- At each end of a three-phase stator, the coil ends of two phases lie in rings, one round the other. This part keeps the two phases apart electrically.
- Datum: shaft axis and the end face of the core.
- Inner ring of coil ends: radius 36.8 to 41.2. Outer ring: radius 41.5 to 45.9. Both lie 8 to 16 mm from the core.
- At one end of the stator, connecting wires in sleeves, 2.6 mm thick, lie on top of both rings.
- The outer ring has gaps about 1.2 mm wide between its coils, every 60 degrees.
- The outer phase is in place before the barrier goes in; the inner phase follows and is pressed outward.
- 600 V link, winding up to 130 °C, varnished afterwards.
- 20,000 a year, two to a motor.

Only 0.3 mm is free between the two phases, so the barrier is a strip of PET film, 0.25 mm thick, formed into a ring at a mean radius of 41.35 mm. PET insulates at this thickness and stands 130 °C.

Its width has to cover more than the coil ends. These are 8 mm high, and the connecting wires add 2.6 mm, so the strip is 11 mm wide. From 8 mm off the core it reaches 19 mm, just past the wires.

The ring is open, with a seam of half a degree, about 0.4 mm. An open strip is simple to form and can be closed slightly to enter the outer coils. The seam is set at a gap between two outer coils and taped, so that no coil lies straight behind it. The varnish then fixes the ring.

CAD program (CadQuery, mm):

```python
"""Inner phase barrier. Parts the inner ring of coil ends from the outer over the whole height of coil ends and connecting wires. Its seam lies between two coils of the outer ring and is taped. z = 0 is the edge next to the core, 8 mm off the core's end face"""

import cadquery as cq

LINER_T = 0.25
TIER_PITCH = 4.7
INNER_TIER = 39
TIERS = [INNER_TIER + k * TIER_PITCH for k in range(3)]
COIL_ARCH = 8
BARRIER_W, BARRIER_GAP = COIL_ARCH + 3, 0.5        # a barrier stands 3 above the end turns; its seam in degrees


def barrier_radius(tier):
    return TIERS[tier] + TIER_PITCH / 2


tier = 0

barrier = (
    cq.Workplane("XZ")
    .moveTo(barrier_radius(tier), BARRIER_W / 2)
    .rect(LINER_T, BARRIER_W)
    .revolve(360 - BARRIER_GAP, (0, 0, 0), (0, 1, 0))
)

result = barrier
```
